- Keeps the turning hand nut of a vacuum oven's door clamp from rubbing on the door. It must stay on the nut when the nut is slackened or taken off.
- Datum: the nut's axis and its end face.
- Nut: brass. At its end is a collar 20 mm across and 2 mm thick, then a neck 17 mm across and 2 mm long, then a body 22 mm across. The nut turns while this part stands still.
- An M10 bolt passes through the middle.
- Door: cast aluminium, with a slot 12 mm wide that is open at the rim. The part bridges this slot, whose root is 5.7 mm from the bolt's axis.
- Load: 3.5 kN along the bolt.
- About 85 °C, wiped with alcohol when cold.
- 200 are needed a year, without press tools.

A loose washer would drop off whenever the clamp is opened, so this one is a shallow cup that holds on to the nut's collar. It is turned from 304 bar with a straight rim, which is rolled in after the cup is on the nut. 304 is ductile enough for that, and brass turns on it without seizing.

The cup is 22 mm across, flush with the nut. Its 20.4 mm bore leaves the collar 0.2 mm all round, and 0.3 mm of end play lets it turn. The rolled lip closes to 18.8 mm: it hooks 0.6 mm behind the collar on each side and still clears the neck by 0.9 mm. The wall is 0.8 mm thick, thin enough to roll.

The flat floor, 2 mm thick, carries the clamp force across the slot. The two sides of the slot each offer over 60 mm², so the door sees at most 3,500 / 120 = 29 MPa. The 10.5 mm hole clears the bolt.

The part in build123d (millimetres):

```python
"""Clamp washer. A cup whose rim is rolled in behind the hub's collar, so that it follows the hub; or its blank.

The hub is the nut. z = 0 is the cup's face on the door; the nut's end face lies at z = CUP_FLOOR, and the nut extends toward +z.
"""

from build123d import *

HUB_D = 22
HUB_BORE = 10.5
COLLAR_H = 2
CUP_FLOOR = 2
CUP_WALL = 0.8
CUP_PLAY = 0.3


def rod(d, z0, z1, mode=Mode.ADD):
    with Locations((0, 0, (z0 + z1) / 2)):
        Cylinder(d / 2, abs(z1 - z0), mode=mode)


def bore(d, z0, z1):
    rod(d, z0, z1, Mode.SUBTRACT)


rolled = True

rim, inside = CUP_FLOOR + COLLAR_H + CUP_PLAY, HUB_D - 2 * CUP_WALL
top = rim + CUP_WALL * (1 if rolled else 2 * inside / (HUB_D - CUP_WALL))
with BuildPart() as cup:
    rod(HUB_D, 0, top)
    bore(HUB_BORE, 0, top)
    bore(inside, CUP_FLOOR, rim)
    bore(inside - 2 * CUP_WALL * rolled, rim, top)

result = cup.part
```
